Each of the twelve slots in a 200 V motor's stator needs insulation between copper and iron. The stack is 80 mm long. Its teeth are 10 mm wide with parallel sides, 30 degrees apart, from a shoe at 35 mm radius to the yoke at 47.5 mm; slot corners have 0.5 mm radii, the shoes overhang by 2.8 mm, and the slot mouth is 3 mm wide. A winding needle works through that mouth after the insulation is in, and two coil sides share the slot. After winding, a 0.5 mm plastic wedge slides in behind the shoes, closes the mouth and parts the two coils. The iron reaches about 100 °C, and the finished stator is varnished, then bonded into its housing with an epoxy that is cured at 140 °C. With 6,000 motors a year, 72,000 pieces are needed.

The section is the same from end to end, so a polyester profile is extruded and cut to length. It stands open by itself, which makes it quick to slide in, and it needs no folding. Polyester softens in the 140 °C cure but melts only near 250 °C, and by then the slot, the coils and the varnish hold it in place.

The wall is 0.5 mm and follows the slot round both teeth and the yoke. Its outer corners have a 0.6 mm radius, a little more than the slot's 0.5, so the profile seats on the flats and not in the corners. Two lips, 3 mm long, cover the shoes completely and reach just past their edges. They still leave about 2.7 mm open for the needle. Round the end of a lip, the surface path from wire to shoe is only about 0.7 mm, so the wedge must lie over both lips: it covers 2.35 mm of each and makes the path about 3 mm.

The liner is 84 mm long. The 2 mm past each end of the stack lengthens the surface path from wire to iron, where a flush cut would leave only the wall's thickness.

The part in FreeCAD (millimetres):

```python
"""Slot liner."""

import FreeCAD as App
import Part
from FreeCAD import Vector
from math import cos, radians, sin

STACK = 80
TEETH = 12
TOOTH_W = 10
SHOE_R = 35
YOKE_R = 47.5
LINER_T, LINER_R, LINER_LIP = 0.5, 0.1, 3               # the thinnest wall of an extruded liner
LINER_OVER = 2                                         # past each end of the stack, for creepage


def polar(r, angle):
    return r * cos(radians(angle)), r * sin(radians(angle))


def turned(point, angle):
    (x, y), (c, s) = point, polar(1, angle)
    return x * c - y * s, x * s + y * c


def slot_wall(lip):
    """One slot's corners, with the slot's middle along x: from a shoe round the yoke to the other shoe."""
    half = 180 / TEETH
    side = [turned(p, -half) for p in ((SHOE_R, TOOTH_W / 2 + lip), (SHOE_R, TOOTH_W / 2), (YOKE_R, TOOTH_W / 2))]
    return [*side, (YOKE_R / cos(radians(half)), 0), *[(x, -y) for x, y in side[::-1]]]


def left_normal(a, b):
    d = (b - a).normalize()
    return Vector(-d.y, d.x, 0)


def wall_line(corners, inset):
    """The rounded line along the corners, moved into the slot by inset: its edges, start and end."""
    radius = LINER_R + LINER_T
    r = radius - inset
    start = corners[0] + left_normal(corners[0], corners[1]) * inset
    end = corners[-1] + left_normal(corners[-2], corners[-1]) * inset
    edges, at = [], start
    for before, corner, after in zip(corners, corners[1:], corners[2:]):
        n1, n2 = left_normal(before, corner), left_normal(corner, after)
        centre = corner + (n1 + n2) * (radius / (1 + n1.dot(n2)))
        p1, p2 = centre - n1 * r, centre - n2 * r
        middle = centre - (n1 + n2).normalize() * r
        edges += [Part.LineSegment(at, p1).toShape(), Part.Arc(p1, middle, p2).toShape()]
        at = p2
    edges.append(Part.LineSegment(at, end).toShape())
    return edges, start, end


corners = [Vector(x, y, 0) for x, y in slot_wall(LINER_LIP)]
outer, outer_start, outer_end = wall_line(corners, 0)
inner, inner_start, inner_end = wall_line(corners, LINER_T)
end_lip = Part.LineSegment(outer_end, inner_end).toShape()
start_lip = Part.LineSegment(inner_start, outer_start).toShape()

profile = Part.Face(Part.Wire([*outer, end_lip, *inner[::-1], start_lip]))
liner = profile.extrude(Vector(0, 0, STACK + 2 * LINER_OVER))

result = liner
Part.show(result)
```
